- Purpose: stop a robot's turning body at each end of almost a full turn. In a runaway it must give way before the iron base does, and may then be replaced.
- Datum: the base's top face, with radii from the turning axis.
- Base: a slot 30.4 wide and 80 deep, straight from radius 202 to 274. An M12 thread lies under its floor at radius 256.
- Striker: a dog on the body, from 74 to 100 high and radius 224 to 252. It hits either side.
- Pads: 40 × 30 × 4 polyurethane, glued to both struck faces.
- Passing overhead: a flange of radius 220 from 71 up, its screw heads of radius 216 from 59 up, and the body's underside at 100.
- Load: the drive's peak of 8,000 N m, which is 34 kN at radius 238.
- Quantity: 300 a year.

This part has to stay straight at 34 kN and bend in a runaway. The dog strikes about 85 mm above the base, so the tenon's root sees 34 × 85 = 2,890 N m.

A tenon 72 wide and 30 thick, less its screw hole, has a modulus of 10.7 cm³. That gives 270 MPa, against about 345 at yield, so lasting bending starts near 43 kN. Bent right over, with the 630 MPa that S355 may reach through the whole section, it passes up to 630 × 15.8 / 85 = 117 kN to the base, and the slot's walls must bear that. S355 suits this because it bends a long way before it breaks.

The outline is flat, so it is plasma-cut from 35 mm plate, milled on both faces to 30 (+0, −0.2), then counterbored, drilled, tumbled and blackened. Plate rolled at 30 can come more than 1 mm over, and would then not enter the 30.4 slot. From 50 up, the inner edge steps back from radius 202 to 224, which clears the flange by 4. The top ends at 97, 3 below the turning body. Outward the head runs to radius 336.

One M12 screw holds the tenon down. Its head sits on the floor of a counterbore 57 deep.

The model, in OpenSCAD:

```openscad
// Stop block.

$fn = 96;

CLEAR_12 = 13.5;  // ISO 273 medium
STOP_R = 238;
// tenon and socket
STOP_HEAD = [224, 336];
STOP_THICK = 30;
STOP_HIGH = 97;
STOP_TENON = 72;
STOP_SOCKET = 80;
STOP_SCREW_R = 256;
STOP_GRIP = 120;
STOP_RELIEF = 50;

COUNTERBORE = 20;
CORNER = 3;
INNER_CORNER = 5;
eps = 0.5;

// The tenon, and the head, which is set back where the flange overhead passes.
module stop_block_outline() {
    inner = STOP_R - STOP_TENON / 2;
    outer = STOP_R + STOP_TENON / 2;
    near = STOP_HEAD[0];
    far = STOP_HEAD[1];

    offset(r = CORNER) offset(delta = -CORNER)
        offset(r = -INNER_CORNER) offset(delta = INNER_CORNER)
            polygon([
                [inner, -STOP_SOCKET], [outer, -STOP_SOCKET],
                [outer, 6], [far, 6],
                [far, STOP_HIGH], [near, STOP_HIGH],
                [near, STOP_RELIEF], [inner, STOP_RELIEF]
            ]);

    // the head's near top corner stays sharp
    translate([near, STOP_HIGH - 2 * CORNER])
        square(2 * CORNER);
}

difference() {
    rotate([90, 0, 0])
        linear_extrude(height = STOP_THICK, center = true)
            stop_block_outline();

    // counterbore
    translate([STOP_SCREW_R, 0, STOP_GRIP - STOP_SOCKET])
        cylinder(d = COUNTERBORE, h = STOP_HIGH + STOP_SOCKET - STOP_GRIP + eps);

    // screw hole
    translate([STOP_SCREW_R, 0, -STOP_SOCKET - eps])
        cylinder(d = CLEAR_12, h = STOP_GRIP + 1 + eps);
}
```
